- Top member of a research car's frame. It joins two gearboxes and steadies two steering posts between them; the chassis plate lies 60 mm lower, middle to middle.
- Datum: front axle's middle, y rearward, x to the left, on the level seats' common face. All in mm.
- Gearbox seats take 2.9 tapping screws at (±11, 22) and (±11, 304). Ribs rise above the seats for y below 12 and above 314.
- Steering posts: M3 threads at (±20, 62). Either can be pushed sideways with up to 120 N.
- On the left a steering rod's joints stand up through this level, outside x 36, from y 50 to 123.
- A gear cover lies 5.5 below the level.
- The laden car sags with 4.2 Nm, three times that over bumps.
- 100 a year.

Sagging squeezes this part: 3 x 4.2 Nm / 60 mm = 210 N over a bump. The danger is buckling, not crushing. Between the steering posts and the rear gearbox 242 mm are unsupported. A strip 16 mm wide and 3.04 mm thick has I = 37 mm⁴ and buckles at π² x 69,000 x 37 / 242² = 430 N, twice the load. At 2 mm thick it would buckle at about 120 N.

At the front the outline widens to 53 mm to reach both posts, and stays inside the steering rod. Held here as well as at the foot, a post no longer stands as a cantilever. A window between the front screws leaves two legs, which run from the gearbox straight to the posts.

Everything lies in one plane, so it is a flat laser-cut piece of 6061-T6, anodised, with six 3.4 mm holes and no bends. The ends stop at 17 and 309 mm, clear of the ribs.

The part in CadQuery (millimetres):

```python
"""Chassis brace. The top chord of the chassis, from gear case to gear case; it also holds the bellcranks' posts. x and y as on the front axle."""

import cadquery as cq

WHEELBASE = 326
PLATE_T = 3.04
CLEAR = {2.5: 2.9, 3: 3.4, 4: 4.5}  # ISO 273 medium
CASE_FEET = [(s * 11, t * 22) for t in (1, -1) for s in (1, -1)]  # x, y of the screws on top of a gearbox, from its axle
CRANK_X = 20
CRANK_Y = 62
BRACE_HALF = 8


def pad(corners, amount):
    """A polygonal plate; each corner is rounded to its third number."""
    body = cq.Workplane("XY").polyline([c[:2] for c in corners]).close().extrude(amount)
    for cx, cy, radius in corners:
        body = body.edges(cq.selectors.NearestToPointSelector((cx, cy, amount / 2))).fillet(radius)
    return body


def mirrored(half):
    """A whole outline from its half at positive x."""
    return half + [(-c[0], *c[1:]) for c in reversed(half)]


x, y = CASE_FEET[0]
rear = WHEELBASE - y
brace = pad(mirrored([(x + 4.5, y - 5, 4), (CRANK_X + 7, CRANK_Y + 4, 5), (BRACE_HALF, CRANK_Y + 18, 8), (BRACE_HALF, rear - 24, 8), (x + 4.5, rear - 5, 4), (x + 4.5, rear + 5, 3)]), PLATE_T)
brace = brace.cut(pad(mirrored([(6, y + 8, 3), (CRANK_X - 6, CRANK_Y - 5, 3)]), PLATE_T))
brace = (
    brace.faces(">Z")
    .workplane(origin=(0, 0, 0))
    .pushPoints([(s * a, b) for s in (1, -1) for a, b in ((x, y), (CRANK_X, CRANK_Y), (x, rear))])
    .hole(CLEAR[3])
)

result = brace
```
